On a robot's wrist a turning tool flange comes out of a fixed housing. This cap shuts the gap between them and keeps grease in and dirt out.

- Datum: the housing's front face, 140 × 140 mm with 52 mm corner radii. It has a recess of 116 mm in the middle, and four M5 threads 11 mm deep on a 138 mm circle, at the corners.
- The flange is 80 mm across and stands 15 mm above the datum.
- A tool centres on the flange's rim and needs at least 5 mm of it free.
- Seal: 80 × 100 × 7 mm, pressed in from behind, its lip on the flange.
- Knocks from workpieces; no screw head may stand out.
- Comes off for service of the drive behind it. 200 a year.

Height is tight. The tool wants 5 mm of a 15 mm flange, so the cap may be 10 mm thick at most. I make it 9 mm: a 7.5 mm deep seat for the seal and a 1.5 mm lip in front, which stops the seal and shields it. That leaves 6 mm of rim for the tool.

The hole in the lip is 83 mm, 1.5 mm clear of the turning flange all round.

Four M5 heads sink 5 mm into the corners and end flush, with 4 mm of metal under them. The outline follows the housing, and a 2 mm chamfer round the front edge takes the knocks.

It is milled from 6061 plate in two set-ups: outline and screws from the front, the seal's seat from behind. For 200 flat parts a year with one accurate bore, a casting would save little and would still need both set-ups.

CAD program (CadQuery, mm):

```python
"""Wrist cap."""

import cadquery as cq

M5_CLEAR, M5_SINK = 5.5, 9.5
FLANGE_SEAL = (80, 100, 7)
WRIST = 140
WRIST_CORNER = 52
CAP_T, CAP_CIRCLE, CAP_EDGE = 9, 138, 3
TOOL_D = 80

cap = (
    cq.Workplane("XY")
    .rect(WRIST, WRIST)
    .extrude(CAP_T)
    .edges("|Z")
    .fillet(WRIST_CORNER)
    .faces(">Z")
    .edges()
    .chamfer(CAP_EDGE - 1)
)

# Seal seat from below, with the tool opening through it
cap = (
    cap.faces("<Z")
    .workplane(origin=(0, 0, 0))
    .cboreHole(TOOL_D + 3, FLANGE_SEAL[1], FLANGE_SEAL[2] + 0.5)
)

# Sunk screw holes from above
cap = (
    cap.faces(">Z")
    .workplane(origin=(0, 0, CAP_T))
    .polarArray(CAP_CIRCLE / 2, 45, 360, 4)
    .cboreHole(M5_CLEAR, M5_SINK, 5)
)

result = cap
```
